- Wipes floating oil off one face of an upright plastic disk and leads it down into a trough.
- Datum: midway between two #8-32 screws, 63.5 mm apart, on a seat that slopes up to the disk at 45°. The screws grip through washers 12 mm across.
- The disk's face is 30.9 mm away horizontally. The shaft lies about 245 mm inboard and 67 to 72 mm lower; the disk's radius is 304.8 mm.
- The screw line falls 10° outward. The outer 76 mm of the disk must be wiped, rim included.
- Force on the disk: 5 to 8 N, with no setting at assembly, and following a few millimetres of wobble.
- The trough's wall ends 20 mm above the screws. The inner face of its end plate is 46 mm inboard of the datum.
- 7 rpm without pause, in oil up to 60 °C.
- One on each face: 3,000 a year.

With no setting allowed, the blade has to be its own spring. I make it flat, from 0.5 mm glass-epoxy sheet (G10), and longer than the distance to the disk, which then bends its edge about 5 mm aside. Beyond the washers 44.9 mm is free. It bends mostly near them, where it is narrow, so it counts as 91 mm wide. The disk also pushes along the blade, which softens it by a factor of 1.17. With sheet of 24,000 MPa the force square to the blade is 3 × 24,000 × 0.95 × 6.4 / 44.9³ / 1.17 = 4.1 N, or about 6 N on the disk, and little less when hot. Some G10 has only 19,000 MPa and would give 4.6 N, so the sheet is ordered with 24,000 MPa in bending. The strain at the root is about 0.25%. Sheet of 1 mm would press eight times as hard. So the sheet is measured as it comes in, and used from 0.49 to 0.54 mm, which gives 5.5 to 7.4 N. The washers grip the blade at two spots only, which softens it somewhat. So one blade from each sheet is screwed to a block at 45° to a scale, and its edge pressed 5 mm aside: it must show 5.5 to 8 N before the sheet is used. It is cut by water jet, with its stiffer direction up the blade, and smoothed along the edge.

Acetal sheet of 1 mm would give about 5.5 N at room temperature. At 60 °C acetal keeps only about 1,700 of its 2,800 MPa, so the disk would get 5.5 × 1,700 / 2,800 = 3.3 N, under the 5 N asked, and less as the blade takes a set. Thicker acetal would press too hard when cold. How the glass-epoxy edge wears the disk is still to be tried.

The lower part is 89 mm wide, to clear the end plate by 1.5 mm. From 22 mm above the screws, just past the trough's wall, it widens to a 127 mm edge that wipes 76 mm in from the rim. The widening edge on the inboard side falls steeply, so its oil runs back inside the end plate.

The outline is symmetrical: one water-jet-cut pattern fits both faces and can be turned over when its edge is worn. Its corners are rounded to 2 mm.

The part in CadQuery (millimetres):

```python
"""Wiper blade of glass-epoxy sheet, drawn bent as it sits: x along the screws, y up the seat. The origin is at mid-thickness, 0.25 mm above the datum on the seat."""

import math

import cadquery as cq

NO8_CLEAR = 4.5
BLADE_PITCH = 63.5
BLADE_T, BLADE_W, BLADE_EDGE, BLADE_R = 0.5, 89, 127, 2  # the edge wipes the outer 3 in of the disk, its deepest dip
BLADE_SKIRT, BLADE_KNEE = 8, 22  # from the screws down to the drip edge, and up to where the horns begin
BOW, BOW_R = 16.5, 156  # the curve that the disk gives it above the washers, for about 6 N on the disk
PAD_D = 12


def blade_outline(reach):
    """It fits either trough, either way up. The horn's edge falls steeply and passes inside the trough's end plate, which leads its oil into the trough."""
    side = [(BLADE_W / 2, -BLADE_SKIRT), (BLADE_W / 2, BLADE_KNEE), (BLADE_EDGE / 2, reach)]
    points = side + [(-x, y) for x, y in reversed(side)]
    return (
        cq.Sketch()
        .polygon(points + points[:1])
        .vertices()
        .fillet(BLADE_R)
        .reset()
        .rarray(BLADE_PITCH, 1, 2, 1)
        .circle(NO8_CLEAR / 2, mode="s")
        .reset()
    )


def bow_point(radius, angle):
    """A point of the bow in the YZ plane, by its angle from the seat."""
    a = math.radians(angle)
    return PAD_D / 2 + radius * math.sin(a), BOW_R - radius * math.cos(a)


inner, outer = BOW_R - BLADE_T / 2, BOW_R + BLADE_T / 2

blade = (
    cq.Workplane("YZ")
    .moveTo(-BLADE_SKIRT, -BLADE_T / 2)
    .lineTo(PAD_D / 2, -BLADE_T / 2)
    .threePointArc(bow_point(outer, BOW / 2), bow_point(outer, BOW))
    .lineTo(*bow_point(inner, BOW))
    .threePointArc(bow_point(inner, BOW / 2), (PAD_D / 2, BLADE_T / 2))
    .lineTo(-BLADE_SKIRT, BLADE_T / 2)
    .close()
    .extrude(BLADE_EDGE / 2, both=True)
)
outline = cq.Workplane("XY").placeSketch(blade_outline(bow_point(BOW_R, BOW)[0])).extrude(BOW_R, both=True)

result = blade.intersect(outline)
```
